- Floor that carries a small drone's electronics, behind its battery.
- Datum: x from the centreline, y aft of the wing's leading edge; mm.
- Two upright side frames, inner faces at x ±34, each 2 thick. Each has slots 14.6 long and 2.3 high at y 66 and 138.
- The battery tray ends at y 47; the bay ends at y 159.
- Circuit boards: four M3 screws from below on a 30.5 square centred at x 0, y 81. A support of 8 diameter stands under the board's rear at x 0, y 123.
- Video transmitter, 36 x 23, at x 14, y 143; it gives off 2 W and needs air below. Airspeed sensor, 22 x 16, at x -19, y 143.
- Load: under 0.1 kg of equipment, so about 10 N in a 10 g landing.
- Dry air, up to 40 °C outside. 2,000 a year.

Ten newtons over a 68 mm span is light work, so weight and quick fitting decide. I use 2 mm plywood, laser-cut, which fits the frames' 2.3 mm slots.

The plate runs from y 49 to 155. Two tabs on each side enter the frames and stop 0.3 mm short of their outer faces, so nothing stands proud. Their corners are chamfered 0.8 mm to find the slots.

The board screws get 3.4 mm holes. A 54 x 20 mm window between the two rows of screws saves weight and leaves about 3.5 mm of wood beside each hole. Two more windows behind them leave a 16 mm bridge in the middle, where the board's rear support stands. A 24 x 12 mm opening under the transmitter lets air reach it, with at least 5 mm of wood all round for it to stick to.

The part in build123d (millimetres):

```python
"""Deck."""

from build123d import *

LEAD_IN = 0.4  # half the chamfer on the tabs' corners
BAY_HALF = 36
PLY = 2
TAB = 14
PLY_PLAY = 0.3
FRAME_X = BAY_HALF - PLY
DECK = (49, 155)
DECK_TABS = (66, 138)
STACK_Y = 81
STACK_PITCH = 30.5
STACK_HOLES = [(a * STACK_PITCH / 2, b * STACK_PITCH / 2) for a in (-1, 1) for b in (-1, 1)]
VIDEO_X = 14
MODULE_Y = 143


def oblong(u0, u1, v0, v1):
    return [(u0, v0), (u1, v0), (u1, v1), (u0, v1)]


def floor_plan(ends, tabs):
    """A plywood floor with tabs for the side frames."""
    with BuildSketch() as plan:
        Polygon(*oblong(-FRAME_X, FRAME_X, *ends), align=None)
        with Locations(*[(0, y) for y in tabs]):
            Rectangle(2 * (BAY_HALF - PLY_PLAY), TAB)
        chamfer([corner for corner in plan.vertices() if abs(corner.X) > FRAME_X + 1], 2 * LEAD_IN)
    return plan.sketch


with BuildPart() as deck:
    with BuildSketch():
        add(floor_plan(DECK, DECK_TABS))
        with Locations(*[(x, STACK_Y + y) for x, y in STACK_HOLES]):
            Circle(1.7, mode=Mode.SUBTRACT)
        with Locations((0, STACK_Y)):
            RectangleRounded(54, 20, 5, mode=Mode.SUBTRACT)
        with Locations((-18, STACK_Y + 35), (18, STACK_Y + 35)):
            RectangleRounded(20, 26, 5, mode=Mode.SUBTRACT)
        with Locations((VIDEO_X, MODULE_Y)):  # air under the transmitter
            RectangleRounded(24, 12, 4, mode=Mode.SUBTRACT)
    extrude(amount=PLY)

result = deck.part
```
